An operator types standing up, at a shelf that hangs from a console in front of a machine.

Datum: x from the console's middle, y from the machine's face (toward the operator is negative), z from the floor.
- It must hold a keyboard of 400 × 122 and, beside it, a hand scanner 90 wide. The keyboard's rear edge lies at y = -484, just in front of a button box.
- It hangs under a spacer whose lower face is at z = 1093, x = ±75, y = -455 to -480. Four M6 screws come up through it at x = ±20 and ±60, y = -467.
- The same screws clamp an 8 mm aluminium tongue under it, 160 wide, from y = -456 to -652.
- The operator leans on it: 200 N down at x = 0, y = -652.
- Forearms rest on its front edge.
- 200 a year.

The tongue below takes the 200 N, so the tray only has to spread it and keep its shape. That suits 2 mm DC01, laser-cut, bent and powder coated silver.

It is 526 wide. With the keyboard set to one side, that leaves about 110 mm of flat for the scanner. Its top reaches from y = -450, behind the screws, to -672, 66 mm in front of the keyboard.

The sheet overhangs the tongue by about 180 mm at each side, and flat it would sag and rattle there. Flanges 17 mm deep, turned down at the sides and the rear, stiffen it. They point down so that the top stays clear for wiping and for sliding the keyboard.

The front is bent by only 55°, so forearms meet a slope and a round of 4 mm instead of a sharp edge. The slope's lower end stands out 13 mm in front of the top, at the height of the operator's waist, and square corners there, at x = ±259, could hurt him or her. These two and the other flanges' free corners are therefore rounded by 5 mm in the blank, and the cut edges are rounded by 0.5 mm before coating. Four 6.6 mm holes let the tongue's screws pass; the tray needs none of its own.

The part in build123d (millimetres):

```python
"""Keyboard tray."""

import math
from functools import cache
from build123d import *

DOOR_T = 2
TRAY_HALF, TRAY_Y, TRAY_TOP, TRAY_DEEP, TRAY_SLOPE, TRAY_SCREWS = 263, (-450, -672), 1093, 17, 55, [(x, -467) for x in (-60, -20, 20, 60)]
CLEAR = {2.5: 2.9, 3: 3.4, 4: 4.5, 5: 5.5, 6: 6.6, 8: 9}
X = Vector(1, 0, 0)
Y = Vector(0, 1, 0)
Z = Vector(0, 0, 1)
ADD, CUT, BOTH = Mode.ADD, Mode.SUBTRACT, (-1, 1)
STANDING = (Align.CENTER, Align.CENTER, Align.MIN)


def sin(a):
    return math.sin(math.radians(a))


def cos(a):
    return math.cos(math.radians(a))


def frame(origin, z_dir, x_dir=None):
    return Location(Plane(origin, x_dir=x_dir, z_dir=z_dir))


def block(x0, x1, y0, y1, z0, z1, mode=ADD):
    with Locations(((x0 + x1) / 2, (y0 + y1) / 2, (z0 + z1) / 2)):
        Box(abs(x1 - x0), abs(y1 - y0), abs(z1 - z0), mode=mode)


def rod(spots, way, d, long, mode=ADD):
    with Locations(*[frame(p, way) for p in spots]):
        Cylinder(d / 2, long, align=STANDING, mode=mode)


def drill(spots, way, d, deep):
    rod(spots, way, d, deep, CUT)


def fold(a, b, out, up, t, leg, angle=90):
    """A bend of inside radius t and a straight leg, on the edge a to b of a sheet's outer face."""
    a, b = Vector(a), Vector(b)

    def on(r, turn, along=0):
        return r * sin(turn) + along * cos(turn), 2 * t - r * cos(turn) + along * sin(turn)

    with BuildSketch(Plane(a, x_dir=out, z_dir=out.cross(up))) as section:
        with BuildLine():
            ThreePointArc(on(2 * t, 0), on(2 * t, angle / 2), on(2 * t, angle))
            Polyline(on(2 * t, angle), on(2 * t, angle, leg), on(t, angle, leg), on(t, angle))
            ThreePointArc(on(t, angle), on(t, angle / 2), on(t, 0))
            Line(on(t, 0), on(2 * t, 0))
        make_face()
    extrude(section.sketch, amount=(b - a).length, dir=(b - a).normalized())


@cache
def make_keyboard_tray():
    with BuildPart() as part:
        t, z = DOOR_T, TRAY_TOP
        x, back, front = TRAY_HALF - 2 * t, TRAY_Y[0] - 2 * t, TRAY_Y[1]
        block(-x, x, front, back, z - t, z)
        for s in BOTH:
            fold((s * x, front, z), (s * x, back, z), X * s, -Z, t, TRAY_DEEP - 2 * t)
        fold((-x, back, z), (x, back, z), Y, -Z, t, TRAY_DEEP - 2 * t)
        fold((-x, front, z), (x, front, z), -Y, -Z, t, TRAY_DEEP, TRAY_SLOPE)
        # the flanges' free corners, at the operator's waist; the cut edges are rounded by 0.5 before coating, which is not drawn
        fillet(edges().filter_by(lambda e: abs(e.length - t) < 0.01 and e.center().Z < z - TRAY_DEEP / 2), 5)
        drill([(u, v, z) for u, v in TRAY_SCREWS], -Z, CLEAR[6], t)
    return part.part


result = make_keyboard_tray()
```
